We need the side wall of a 24 cm springform pan: 240 mm inside, split, and springing open by itself by 23 mm round the wall (7.3 mm on diameter). Heights are from the base's lower edge.

- Base: 241.1 mm across, edge 9.0 mm high, rounded 2.2 mm above and 1.5 mm below. Carry it with 30 N of cake, stop it rising, and when open clear a 240 mm cake by 1.5 mm.
- Latch: two flat feet, one on each side of the split, 18.5° apart when shut, 121.1 and 121.65 mm from the axis. Each has two 3 mm rivets at heights 24.5 and 44.5 mm; their tails are 4.5 mm wide and 0.5 mm deep. Pull 100 N shut, 160 N at peak, 200 N in the worst pan.
- Cutting guides every 30 to 40 mm.

Food contact, 200 °C, total height up to 75 mm, at most 280 g. 200,000 a year, at low cost.

The wall must be a spring, a seal and a carrier at once. Shutting it bends the rim by about 330 MPa, so I use DC01 temper-rolled to a yield of 415 MPa, bought with its non-stick coat on. At 0.5 mm it weighs about 250 g; 0.6 mm would pass 280 g.

The strip is pierced, rolled to a hoop, beaded, embossed and curled. A bead and a 236.2 mm lip form the base's channel, 241.0 mm across, so the base is gripped. Opened, the lip clears the cake by 1.7 mm.

The ends overlap by 41 mm. The outer one steps out 0.55 mm to keep the inside round, and its smaller rim slides in the other's. Flat seats 0.6 mm high take the feet, and their hollows hide the rivet tails. The 5 mm rolled rim stiffens the ring and hides the top cut edge. Twenty-two pairs of ribs, 0.6 mm high, give guides 34 mm apart.

CAD program (build123d, mm):

```python
"""Band, drawn shut; left free, it springs open by 12 degrees of arc. z = 0 is the lip's underside, 0.5 below the base's lower edge."""

from math import radians, sqrt, tan
from build123d import *

BORE = 240
HEIGHT = 66
WALL = 0.5  # band and base
OUTER_END = -19
INNER_END = 360.5
LAP_GAP = 0.05  # between the two ends: room for their coats
JOGGLE_AT = (2, 5.5)  # the outer end steps out over the inner one, and leaves it 3 of free travel
LEAD_AT, LEAD = -17.4, 0.8  # the seam's step: the outer end's cut edge stands off the inner end's coat
FLARE, RIM_R, RIM_WRAP = 4, 2.5, 200
RIM_PLAY = 0.15  # the outer end's rim slides in the inner end's
BEAD_Z, BEAD_DEPTH, BEAD_R = 11.8, 2.6, 2  # flanks at 45 degrees
SWELL = 0.5  # the channel under the bead is so much wider than the wall
HEEL_R, LAP_HEEL_R = 2, 1.5  # the outer end's heel is tighter, and holds the inner end's
LIP = 2.4  # carries the base
LIP_END = 339.5  # 3 short of the outer end's lip
HEEL_LEFT = 45  # degrees of heel that the inner end keeps: it stands on the outer end's lip and shuts the lap
SEAT_W, SEAT_L, SEAT_R, SEAT_H = 11, 30, 4, 0.6  # a flat seat under each foot of the latch sinks the rivets' tails
SEAT_SLOPE = 35
MARK_FIRST, MARK_COUNT = 6.5, 22
MARK_ROWS = (27.5, 50)
MARK_L, MARK_W, MARK_DEPTH = 20, 3, 0.6
LATCH_Z = 35
ANCHOR_AT = -14
BRACKET_AT = 327.5
SHEET = 1  # the latch's feet: the anchor plate's, on the band's outer end, and the bracket's, across the split
RIVET_PITCH = 20
RIVET_HOLE = 3.1
JOGGLE = WALL + LAP_GAP
GRIP = SHEET + WALL
RIVETS = [(0, side * RIVET_PITCH / 2) for side in (1, -1)]


def on_wall(angle, z=0, out=0):
    """A place on the band's outer face: x along the wall, y up, z outward."""
    return Rot(0, 0, angle) * Pos(0, -BORE / 2 - WALL - out, z) * Rot(90, 0, 0)


ON_BRACKET = on_wall(BRACKET_AT, LATCH_Z, SEAT_H)
ON_ANCHOR = on_wall(ANCHOR_AT, LATCH_Z, JOGGLE + SEAT_H)
RIVET_PLACES = [plate * Pos(x, y, SHEET) for plate in (ON_BRACKET, ON_ANCHOR) for x, y in RIVETS]


def sheet_section(line, thickness):
    """The section of a sheet, from its middle line."""
    with BuildSketch(mode=Mode.PRIVATE) as sketch:
        trace(line.edges(), line_width=thickness)
    return sketch.face()


def band_line(out=0, lip=True, wrap=RIM_WRAP):
    """The band's middle line, from the lip to the rim; x is 0 on the wall's outer face. The outer end's lies further out, and nests."""
    nest, play, heel = (JOGGLE, RIM_PLAY, LAP_HEEL_R) if out else (0, 0, HEEL_R)
    wall = out - WALL / 2
    channel = wall + SWELL
    depth = BEAD_DEPTH - nest * (sqrt(2) - 1)
    neck = (wall, HEIGHT - FLARE + out - nest - play)
    with BuildLine(mode=Mode.PRIVATE) as line:
        foot = JernArc((channel, heel), (0, -1), heel - WALL / 2, -90 if lip else -HEEL_LEFT)
        if lip:
            Line(foot @ 1, (SWELL - WALL - LIP, WALL / 2))
        FilletPolyline(
            (channel, heel), (channel, BEAD_Z - depth - SWELL), (wall - depth, BEAD_Z), (wall, BEAD_Z + depth), neck,
            radius=[BEAD_R + nest, BEAD_R - nest, BEAD_R + nest])
        crown = JernArc(neck, (0, 1), FLARE - WALL / 2 - out, -90)
        if wrap:
            JernArc(crown @ 1, crown % 1, RIM_R - WALL / 2 - nest - play, -wrap)
    return line.wire()


def band_section(angle, *form):
    return on_wall(angle) * Rot(0, -90, 0) * sheet_section(band_line(*form), WALL)


def seat_tool(shrink):
    """A seat, from its top down into the wall; shrunk by the wall's thickness, it is the hollow behind it."""
    edge = shrink * tan(radians(SEAT_SLOPE / 2))
    with BuildPart(mode=Mode.PRIVATE) as tool:
        with BuildSketch(Plane.XY.offset(-shrink)):
            RectangleRounded(SEAT_W - 2 * edge, SEAT_L - 2 * edge, SEAT_R - edge)
        extrude(amount=-SEAT_H - 0.6 * WALL, taper=SEAT_SLOPE - 90)
    return tool.part


def mark_tool(grow):
    """A rounded rib that is sunk into the wall; grown by the wall's thickness, it is the rib inside."""
    r = (MARK_W**2 / 4 + MARK_DEPTH**2) / (2 * MARK_DEPTH)
    with BuildPart(mode=Mode.PRIVATE) as tool:
        with BuildSketch(Plane.YZ.shift_origin((0, 0, r - MARK_DEPTH))):
            SlotCenterToCenter(MARK_L - MARK_W, 2 * (r + grow))
            split(bisect_by=Plane.XZ, keep=Keep.BOTTOM)
        revolve(axis=Axis((0, 0, r - MARK_DEPTH), (0, 1, 0)))
        split(bisect_by=Plane.XY.offset((LAP_GAP - grow) / 2), keep=Keep.BOTTOM)
    return tool.part


step, flush = JOGGLE_AT
marks = [on_wall(MARK_FIRST + k * 360 / MARK_COUNT, z) for k in range(MARK_COUNT) for z in MARK_ROWS]
with BuildPart() as band:
    loft([band_section(OUTER_END, JOGGLE + LEAD), band_section(LEAD_AT, JOGGLE)], ruled=True)
    revolve(band_section(LEAD_AT, JOGGLE), Axis.Z, step - LEAD_AT)
    loft([band_section(step, JOGGLE), band_section(flush)], ruled=True)
    revolve(band_section(flush), Axis.Z, LIP_END - flush)
    with Locations(ON_BRACKET, ON_ANCHOR):
        add(seat_tool(0))
        add(seat_tool(WALL), mode=Mode.SUBTRACT)
    with Locations(*RIVET_PLACES):
        Cylinder(RIVET_HOLE / 2, 2 * GRIP, mode=Mode.SUBTRACT)
    revolve(band_section(LIP_END, 0, False), Axis.Z, INNER_END - LIP_END)
    with Locations(*marks):
        add(mark_tool(WALL))
        add(mark_tool(0), mode=Mode.SUBTRACT)

result = band.part
```
